Each of four folding arms on a small drone turns about this pin, and 200,000 are needed a year. Measured up from its lower end, a 9 mm square socket from −0.2 to 1.7 mm must stop it turning; a spring, 8.8 mm outside and 6.6 mm inside, stands on it at 1.5 mm and pushes up with 32 to 42 N. A cam with a 4.4 mm square hole slides along it between 7.5 and 9.8 mm and passes on up to 0.2 N m. Above that the arm turns on it in a 4.2 mm bore from 12 to 13.3 mm, a standard 0.6 mm clip for a 3.2 mm groove lies on a washer at 13.8 mm, and a fixed 4.15 mm bore from 15.1 to 17.3 mm takes 34 N sideways. It works outdoors, with grease on the cam.

Turning this pin from bar would cut most of an 11 mm blank to chips, 200,000 times a year. Cold heading forms the head and the square from wire, so I use C10C steel, zinc plated against damp.

The head is 8.8 mm across flats with corners trimmed to 11 mm, and 1.5 mm thick. It keys into the socket with 0.2 mm of play and gives the spring a full seat. A 4.2 mm square guides the cam up to 11.1 mm and fits inside the spring, since its diagonal is 5.9 mm. From there a 4 mm round journal runs to 17.5 mm, with a chamfer to find the upper bore.

The clip's groove, 3.2 mm across, is the weakest section. The side load acts about 2.35 mm from it: 34 × 2.35 / 3.2 mm³ = 25 MPa. The spring's pull adds 42 / 8 mm² = 5 MPa, and the sum is low for this steel.

The part in build123d (millimetres):

```python
"""Hinge pin. Its head keys into the lug and seats the spring, its square keys the cam, and its clip holds the hinge together in the arm."""

import math
from build123d import *

ROOT_H = 13
ROOT_GAP = 0.3
SHIM_T = 0.5
PIN_D = 4
PIN_AF = 4.2
PIN_SQUARE = 11.1
PIN_L = 17.5
PIN_HEAD_D = 11
PIN_HEAD_AF = 8.8
PIN_HEAD_H = 1.5
CLIP_BORE = 3.2
CLIP_T = 0.6
CLIP_Z = ROOT_GAP + ROOT_H + SHIM_T


def polar(r, angle, about=(0, 0)):
    return about[0] + r * math.cos(math.radians(angle)), about[1] + r * math.sin(math.radians(angle))


def square(side, about, angle, r=0):
    return [(*polar(side / math.sqrt(2), angle + 45 + 90 * k, about), r) for k in range(4)]


def tan(angle):
    return math.tan(math.radians(angle))


def outline(corners, z=0, grow=0):
    """A closed wire at height z through rounded corners, offset outward by grow."""
    points = [Vector(x, y, z) for x, y, _ in corners]
    turn = math.copysign(1, sum(a.cross(b).Z for a, b in zip(points, points[1:] + points[:1])))
    bends = []
    for k, (p, (_, _, r)) in enumerate(zip(points, corners)):
        u, v = (p - points[k - 1]).normalized(), (points[(k + 1) % len(points)] - p).normalized()
        p += Vector(u.Y + v.Y, -u.X - v.X) * (turn * grow / (1 + u.dot(v)))
        half = math.acos(u.dot(v)) / 2
        r = r and max(r + grow * math.copysign(1, turn * u.cross(v).Z), 0.2)
        bends.append((p - u * (r * math.tan(half)), p + (v - u).normalized() * (r / math.cos(half) - r), p + v * (r * math.tan(half)), r))
    edges = []
    for (a, middle, b, r), following in zip(bends, bends[1:] + bends[:1]):
        if r:
            edges.append(Edge.make_three_point_arc(a, middle, b))
        edges.append(Edge.make_line(b, following[0]))
    return Wire(edges)


def stack(corners, *levels, on=Plane.XY):
    """A solid through one outline at several levels (height, offset)."""
    return Solid.make_loft([on * outline(corners, z, grow) for z, grow in levels], ruled=True)


def prism(corners, start, end, draft=1, grow=0, on=Plane.XY):
    """An outline drawn from start to end, narrowing by the draft."""
    return stack(corners, (start, grow), (end, grow - abs(end - start) * tan(draft)), on=on)


def turned(*levels, at=(0, 0), on=Plane.XY):
    """A round solid through levels (height, diameter)."""
    section = [(0, 0, levels[0][0]), *((d / 2, 0, z) for z, d in levels), (0, 0, levels[-1][0])]
    return Solid.revolve(Face(Wire.make_polygon(section)), 360, Axis.Z).moved(on.location * Pos(*at) * Rot(0, 0, 17))


def keep(tool):
    add(tool, mode=Mode.INTERSECT)


with BuildPart() as pin:
    add(turned((0, PIN_AF * 1.5), (PIN_SQUARE - 0.1, PIN_AF * 1.5), (PIN_SQUARE + 0.5, PIN_D), (PIN_L - 0.4, PIN_D), (PIN_L, PIN_D - 0.8)))
    keep(prism(square(PIN_AF, (0, 0), 0), -1, PIN_L + 1, 0))
    with BuildSketch():
        Circle(PIN_HEAD_D / 2)
        Rectangle(PIN_HEAD_AF, PIN_HEAD_AF, mode=Mode.INTERSECT)
    extrude(amount=PIN_HEAD_H)
    with BuildSketch(Plane.XY.offset(CLIP_Z + CLIP_T)):
        Circle(PIN_D)
        Circle(CLIP_BORE / 2, mode=Mode.SUBTRACT)
    extrude(amount=-CLIP_T - 0.05, mode=Mode.SUBTRACT)

result = pin.part
```
